Design the inboard half of a right-angle gearbox housing for a toy-sized motor. Origin: output axis at the joint between the halves; motor toward -x, z away from the joint, mm.

- Other half: outline 22.6 wide, x -25.8 to 11.2; 1.8 sockets at (8.2, ±8.3); 2 mm tapping screws at (-22.7, ±4.7), entering 5.4 deep.
- Output journal: 6.8 across, shoulder at z 7.85, 21 N radial, 175 rpm.
- Gear pin: 2 mm at x -11.15, ending at z 8. The gear on it starts at z 4.2 and needs end location.
- Gears reach 7.9 from the output axis and 7 from the pin.
- Motor: 20 across, 15 over flats, front face at x -25.8, nose 6 across and 1.6 long; pinion on its shaft 5.15 across, x -20.3 to -16.3.
- Motor strap: 5 wide window, edge at x -31.35, inner face at z 8.9.
- Mounting plate at z 9.4, M3 at (-20.6, ±8.75).

Indoor use, greased once. 10,000 a year.

ABS holds its size well after moulding, which the gear centres need, and takes tapping screws. Parted at the joint, the half draws straight off its core with no slides.

The gear chamber's walls are 1.25 and the floor 1.4; the motor's neck is 1.1 at its round sides and 1.2 over its flat. The journal runs in a plain 7.0 hole in that floor, 1.1 long past its lead-in: 21 / (6.8 × 1.1) = 2.8 MPa, low enough for a greased plastic bearing. A 4.8 boss rises round the gear pin to z 4.35, gives it 3.35 of seat past the lead-in and leaves the gear 0.15 of end play.

Half of the motor's neck runs out to x -37 and holds the can with 0.1 clearance on each side; a 1.6 bulkhead centres its nose. A ramped lug, 0.8 high, catches the strap.

Corner blocks carry the mounting holes, screw pilots and two 1.6 dowels. The blocks behind the dowels are cored from outside, which brings them down to 2.6 at the thickest, so they sink little; 0.6 is left between core and gear chamber, over a strip under 2 wide. Left solid, the front blocks would be some 3.9 thick between their holes, three times the walls, and would sink. Each has a 1.9 core from outside at (-23.9, ±7.9), down to z 2, which brings it down to 2.6 too and leaves some 0.9 round the core. A small tab with a hole stands at the rear.

The model, in build123d:

```python
"""Gearbox base."""

import math
from build123d import *

pitch = 2.54
box_front, box_rear, box_half, box_depth, box_r, box_wall, box_floor, box_draft = -25.8, 11.2, 11.3, 9.4, 4, 1.25, 1.4, 0.6
neck_end, neck_flat, bulkhead = -37, 8.8, 1.6
mount_x, mount_pitch, mount_hole = -20.6, 17.5, 3.1
box_screw_x = -22.7
box_screw_y = 4.7
front_core_x, front_core_y = -23.9, 7.9  # between the mounting hole, the screw's pilot and the motor
dowel_x, dowel_y, dowel_d = 8.2, 8.3, 1.6
lug_x = -31.5
lug_width = 4
lug_height = 0.8
journal_d = 6.8
journal_play = 0.2
pin_socket_d = 2.05
module = 0.5
small_teeth = 15
large_teeth = 30
centre_closing = 0.1  # under load the gears part again by their bearings' play
middle_x = centre_closing - module * (small_teeth + large_teeth) / 2
crown_z = -4.2
end_play = 0.15
inner_z = box_depth - box_floor
motor_d = 20
motor_flats = 15
motor_nose_d = 6
UP = (Align.CENTER, Align.CENTER, Align.MIN)


def slope(degrees):
    return math.tan(math.radians(degrees))


def row(count, step=pitch):
    return [(k - (count - 1) / 2) * step for k in range(count)]


def post(x, y, d, z0, z1, draft=box_draft):
    """A round boss or core pin that is d across at z0 and narrows toward z1."""
    small = d / 2 - abs(z1 - z0) * slope(draft)
    with BuildPart() as part:
        with BuildSketch(Plane.XZ):
            Polygon((0, z0), (d / 2, z0), (small, z1), (0, z1), align=None)
        revolve(axis=Axis.Z)
    return Pos(x, y) * part.part


def turned(profile):
    """A solid of revolution about Z from its (r, z) corners."""
    with BuildPart() as part:
        with BuildSketch(Plane.XZ):
            Polygon(*profile, align=None)
        revolve(axis=Axis.Z)
    return part.part


def flatted(d, flats):
    with BuildSketch() as section:
        Circle(d / 2)
        Rectangle(flats, d, mode=Mode.INTERSECT)
    return section.sketch


def bore(d, z0, z1):
    """A plain bore with a lead-in at its lower mouth."""
    return turned([(0, z0), (d / 2 + 0.3, z0), (d / 2, z0 + 0.3), (d / 2, z1), (0, z1)])


def neck_section(d, flats, x0, x1):
    with BuildPart() as part:
        extrude(Plane.YZ.offset(x0) * Rot(0, 0, 90) * flatted(d, flats), x1 - x0)
    return part.part


def box_outline(inset, front):
    with BuildSketch() as outline:
        with Locations((front, 0)):
            Rectangle(box_rear - inset - front, 2 * (box_half - inset), align=(Align.MIN, Align.CENTER))
        fillet(outline.vertices().group_by(Axis.X)[-1], box_r - inset)
    return outline.sketch


def box_outside():
    """One half of the housing as a solid, from the parting at z = 0 upward: case, neck, strap lug and rear tab."""
    with BuildPart() as part:
        extrude(box_outline(0, box_front), box_depth, taper=box_draft)
        chamfer(part.faces().sort_by(Axis.Z)[-1].edges(), 0.3)
        add(neck_section(2 * box_half - 0.2, 2 * neck_flat, neck_end, box_front + 0.5))
        with BuildSketch(Plane.XZ):
            Polygon((neck_end, 0), (neck_end + 0.3, box_depth), (neck_end - 1, box_depth), (neck_end - 1, 0), align=None)
        extrude(amount=box_half, both=True, mode=Mode.SUBTRACT)
        with BuildSketch(Plane.XZ):
            Polygon((lug_x - 2.4, neck_flat), (lug_x, neck_flat), (lug_x, neck_flat + lug_height), (lug_x - 0.9, neck_flat + lug_height), align=None)
        extrude(amount=lug_width / 2, both=True)
        with Locations((box_rear + 2, 0)):
            Box(6, 5, 1.25, align=UP)
        split(bisect_by=Plane.XY)
    return part.part


def mount_holes():
    return [(mount_x, y) for y in row(2, mount_pitch)]


def box_screws():
    return [(box_screw_x, y) for y in row(2, 2 * box_screw_y)]


def dowels():
    return [(dowel_x, y) for y in row(2, 2 * dowel_y)]


def box_room():
    """The gear chamber between its corner blocks, the motor's pocket and the seat of its nose."""
    front = box_front + bulkhead
    with BuildSketch() as chamber:
        add(box_outline(box_wall, front))
        block = [(front - 1, 2.7), (-20.7, 2.7), (-20.3, 5.8), (-18, 7.2), (-18, box_half), (front - 1, box_half)]
        Polygon(*block, align=None, mode=Mode.SUBTRACT)
        Polygon(*[(x, -y) for x, y in reversed(block)], align=None, mode=Mode.SUBTRACT)
        corner = [(dowel_x - 2.6, box_half), (dowel_x - 2.6, dowel_y + 0.6), (dowel_x + 0.6, dowel_y - 2.6), (box_rear, dowel_y - 2.6), (box_rear, box_half)]
        Polygon(*corner, align=None, mode=Mode.SUBTRACT)
        Polygon(*[(x, -y) for x, y in reversed(corner)], align=None, mode=Mode.SUBTRACT)
    with BuildPart() as part:
        extrude(chamber.sketch, inner_z, taper=box_draft)
        add(neck_section(motor_d + 0.2, motor_flats + 0.2, neck_end - 1, box_front))
        with BuildSketch(Plane.XZ):
            Polygon((box_front, 0), (box_front - 0.1, box_depth), (box_front + 1, box_depth), (box_front + 1, 0), align=None)
        extrude(amount=box_half, both=True, mode=Mode.SUBTRACT)
        with Locations(Location((box_front - 1, 0, 0), (0, 90, 0))):
            Cylinder(motor_nose_d / 2 + 0.05, bulkhead + 1.1, align=UP)
        split(bisect_by=Plane.XY)
    return part.part


def box_through():
    """The shaft's bearing, the mounting holes and the tab's hole."""
    bearing = journal_d / 2 + journal_play / 2
    return [turned([(0, inner_z), (bearing + 0.3, inner_z), (bearing, inner_z + 0.3), (bearing, box_depth), (0, box_depth)]), post(box_rear + 2.7, 0, 2.1, 0, 1.25, 1),
            *[post(x, y, mount_hole + 0.2, 0, box_depth) for x, y in mount_holes()]]


def front_cores():
    return [(front_core_x, y) for y in row(2, 2 * front_core_y)]


def base_outside():
    """Cored from outside behind its dowels and in its front blocks, which would sink if solid."""
    with BuildPart() as part:
        add(box_outside())
        add([post(x, y, 1.9, box_depth, 2, 1) for x, y in dowels() + front_cores()], mode=Mode.SUBTRACT)
    return part.part


def base_dowels():
    return [post(x, y, dowel_d, 0, -1.8, 2) for x, y in dowels()]


def base_hollows():
    """The chamber round the gear pin's boss, and the screws' pilot holes."""
    boss_top = -crown_z + end_play
    with BuildPart() as chamber:
        add(box_room())
        add(post(middle_x, 0, 4.8, inner_z, boss_top, 1), mode=Mode.SUBTRACT)
        add(Pos(middle_x, 0) * bore(pin_socket_d, boss_top, inner_z))
    return [chamber.part, *box_through(), *[post(x, y, 1.68, 0, inner_z) for x, y in box_screws()]]


with BuildPart() as part:
    add([base_outside(), *base_dowels()])
    add(base_hollows(), mode=Mode.SUBTRACT)

result = part.part
```
